- Holds a floor camera and a forward laser scanner in fixed relation under a cart's nose.
- Datum: camera axis, z 0 at the frame's hanging face; y forward.
- Hanging points: M5 threads at (±90, 70) and (0, -60).
- Camera: 38 mm square, hangs below, M3 threads on 28 x 28 mm.
- Its hood: 84 mm across, M3 screws from below on a 64 mm circle at 0, 90, 180 and 270°.
- Scanner: 0.8 kg, 80 mm square, centred at y 89, M4 threads at x ±30, y 94 and 118.
- A battery tray's flange fills y -80 to -45 at the same height, except for a slot 34 mm wide at x 0, open to the front from y -74.
- The nose's inner wall is at y 130.
- Shocks of 3 g; 300 a year.

Three hanging points define a plane, so an uneven frame cannot twist the plate and tilt one sensor against the other. The third point lies inside the battery tray's slot. A tongue 28 mm wide reaches it, with 3 mm free on each side and at its end.

The plate is 2 mm DC01, laser cut so that all sensor holes come from one set-up, then folded and powder coated. It is 216 mm wide and runs from y -42 to 127, clear of the flange behind and the nose in front.

The scanner hangs ahead of the front screws, and at 3 g it pulls with 24 N. Lips 16 mm deep along both sides stiffen the sheet against that.

Camera and scanner are screwed from above through clearance holes. The hood's screws come from below, so its four 4.2 mm holes take self-clinching nuts.

CAD program (CadQuery, mm):

```python
"""Sensor plate. About the camera's axis, its upper face on z = 0."""

import cadquery as cq

SIDES = (-1, 1)  # left, right; the cart drives toward +y, and its rear face is y = 0
CLEAR = {3: 3.4, 4: 4.5, 5: 5.5, 6: 6.6, 8: 9}
CLINCH = {3: (4.2, 6.3, 1.5), 4: (5.4, 7.9, 2), 5: (6.4, 8.7, 2)}  # self-clinching nuts: hole, body, height
SHEET, BEND = 2, 2  # trays and brackets: thickness, inside radius
MIDDLE_Y = 470
HANG_X = 90
CASTOR_Y = 775
CASTOR_SPAN = 130
MEMBER_YS = (MIDDLE_Y, CASTOR_Y - CASTOR_SPAN / 2, CASTOR_Y + CASTOR_SPAN / 2)
SENSOR_PLATE_W, SENSOR_PLATE_YS, SENSOR_LIP = 216, (728, 897), 16
TONGUE_W, TONGUE_Y = 28, 699  # reaches the third screw
CAMERA_Y = 770
CAMERA_HOLES = 28
HOOD_PCD = 64
SCANNER_Y = 859
SCANNER_HOLES = [(s * 30, y) for s in SIDES for y in (5, 29)]


def block(width, ys, zs):
    """A box centred on x = 0, between two ys and two zs."""
    return cq.Workplane("XY", origin=(0, ys[0], zs[0])).box(
        width, ys[1] - ys[0], zs[1] - zs[0], centered=(True, False, False)
    )


SENSOR_HANGS = [*[(s * HANG_X, MEMBER_YS[2]) for s in SIDES], (0, MEMBER_YS[1])]

plate_ys = [y - CAMERA_Y for y in SENSOR_PLATE_YS]
inside = (
    block(SENSOR_PLATE_W - 2 * SHEET, plate_ys, (-SENSOR_LIP, -SHEET))
    .edges("|Y and >Z")
    .fillet(BEND)
)
tongue = block(TONGUE_W, (TONGUE_Y - CAMERA_Y, 0), (-SHEET, 0))

plate = (
    block(SENSOR_PLATE_W, plate_ys, (-SENSOR_LIP, 0))
    .edges("|Y and >Z")
    .fillet(BEND + SHEET)
    .cut(inside)
    .union(tongue)
)

plate = (
    plate.copyWorkplane(cq.Workplane("XY"))
    .pushPoints([(x, y - CAMERA_Y) for x, y in SENSOR_HANGS])
    .hole(CLEAR[5])
    .copyWorkplane(cq.Workplane("XY"))
    .rarray(CAMERA_HOLES, CAMERA_HOLES, 2, 2)
    .hole(CLEAR[3])
    .copyWorkplane(cq.Workplane("XY"))
    .pushPoints([(x, y + SCANNER_Y - CAMERA_Y) for x, y in SCANNER_HOLES])
    .hole(CLEAR[4])
    .copyWorkplane(cq.Workplane("XY"))
    .polarArray(HOOD_PCD / 2, 0, 360, 4)
    .hole(CLINCH[3][0])
)

result = plate
```
